- Presses the end of a toothed belt into a grooved block, so that its teeth can't climb out under 80 N of pull.
- Block: top face 28.5 x 24 mm, with a trough 9.4 mm wide along the 24 mm direction, its centreline 13.5 mm from one edge. A wall stands at the other edge.
- Belt: 9 mm wide; its back stands 0.18 mm above the block until it is squeezed flush. Allow 2 MPa on the belt for that.
- Two M3 threads in the block, 9 mm either side of the trough's centreline, at half length.
- Free height above the block: 17 mm, including screw heads.
- Taken off whenever the belt is changed; dry room.
- Two in each rig, so ten a year.

All the part has to do is stay flat while it squeezes the belt. 2 MPa on 9 x 24 mm is 430 N, or 216 N at each screw.

Across the 18 mm between the screws, the moment in the middle is 216 × (9 - 2.25) = 1,460 N mm. A plate 3 mm thick and 24 mm wide sees 1,460/36 = 41 MPa, well under the yield of 5052-H32. It bows by little more than 0.01 mm, so the belt is pressed almost evenly across its width.

The outline, 27 x 24 mm, covers the block's full length, so every clamped tooth has the plate behind it and the plate lands on metal at both sides. The corners are rounded to 2 mm for the fingers.

With no bends, threads or pockets, it comes off the laser all but finished: an outline and two 3.4 mm holes. Only the burrs must still come off, on both faces, or they cut the belt and the fingers and hold the plate off the block. It has no top or bottom, so it can't be fitted wrongly.

CAD program (CadQuery, mm):

```python
"""Belt keeper. Two screws draw it onto the belt's back."""

import cadquery as cq

CLEAR = {2: 2.4, 3: 3.4, 4: 4.5, 5: 5.5, 6: 6.6, 8: 9}  # clearance holes, ISO 273
BELT_PITCH = 3
GRIP_TEETH = 8
ANCHOR_L = GRIP_TEETH * BELT_PITCH
KEEPER_W, KEEPER_T, KEEPER_R, KEEPER_SCREWS = 27, 3, 2, [(-9, 0), (9, 0)]

keeper = (
    cq.Workplane("XY")
    .box(KEEPER_W, ANCHOR_L, KEEPER_T, centered=(True, True, False))
    .edges("|Z")
    .fillet(KEEPER_R)
    .faces(">Z")
    .workplane(origin=(0, 0, KEEPER_T))
    .pushPoints(KEEPER_SCREWS)
    .hole(CLEAR[3])
)

result = keeper
```
